- Houses one heating core of a braking resistor and gives 150 W to air at 50 °C, without a fan, at 250 °C or less.
- Datum: the core's vertical axis, x sideways, y towards the wall.
- Core: wrapped in insulation, 48 x 18.6 mm outside with 2 mm corners, its long side along x. It slides in from an end and is then packed with sand.
- End plates: 180 mm apart, 65 x 22 mm, each held by two 3.5 mm tapping screws, 16 mm long, at x = ±28, y = 0. The screws must also earth the case.
- Each plate has a 24 mm wide leg that runs from its middle towards the wall, across the case's end. Little heat should enter it.
- Room: 68 mm wide; 34 mm from the axis to the steel behind and 41 mm to the cover in front. Air rises through both gaps.
- 6,000 a year.

150 W at a rise of under 200 K needs far more surface than a plain box. A smooth 52 x 22 mm case has 0.027 m²; ten ribs, 15 mm high, add 0.054 m². They run along the case, so rising air follows them, and so does an extrusion die.

At 6,000 a year, or 1,080 m of profile, a die of our own is reasonable. The box's walls and the ribs are 1.5 mm in 6063. The 49 x 19 mm bore gives the core a little play.

Six ribs face the cover and four the wall. The middle two are left out at the back, because the end plates' legs would touch them there and draw heat.

Open screw ports, 2.8 mm across, run along both narrow sides, so the ends need no drilling or tapping. The profile is anodised black to radiate better and only then sawn to 180 mm, which leaves the ends bare. The ports take the film too, but the tapping screws cut through it to bare metal for the earth contact.

The part in build123d (millimetres):

```python
"""Element case."""

from build123d import *

SIDES = (-1, 1)
CASE_W, CASE_H, CASE_L, CASE_WALL = 52, 22, 180, 1.5
BORE_W, BORE_H, BORE_R = CASE_W - 2 * CASE_WALL, CASE_H - 2 * CASE_WALL, 2
RIBS, RIB_H, RIB_R = 6, 15, 0.6
PORT_X, PORT_D, PORT_BOSS, PORT_SLIT = 28, 2.8, 7, 1.4  # open screw ports along both narrow sides
FOOT_W = 24

ribs = [(i / (RIBS - 1) - 0.5) * (CASE_W - CASE_WALL) for i in range(RIBS)]
with BuildPart() as case:
    with BuildSketch() as profile:
        Rectangle(CASE_W, CASE_H)
        with Locations(*[(x, s * CASE_H / 2) for x in ribs for s in SIDES if s < 0 or abs(x) > FOOT_W / 2]):  # none at the back where the end plates' legs run
            Rectangle(CASE_WALL, 2 * RIB_H)
        fillet(profile.vertices(), RIB_R)
        SlotCenterToCenter(2 * PORT_X, PORT_BOSS)
        RectangleRounded(BORE_W, BORE_H, BORE_R, mode=Mode.SUBTRACT)
        with PolarLocations(PORT_X, 2):
            Circle(PORT_D / 2, mode=Mode.SUBTRACT)
            Rectangle(PORT_BOSS, PORT_SLIT, align=(Align.MIN, Align.CENTER), mode=Mode.SUBTRACT)
    extrude(amount=CASE_L)

result = case.part
```
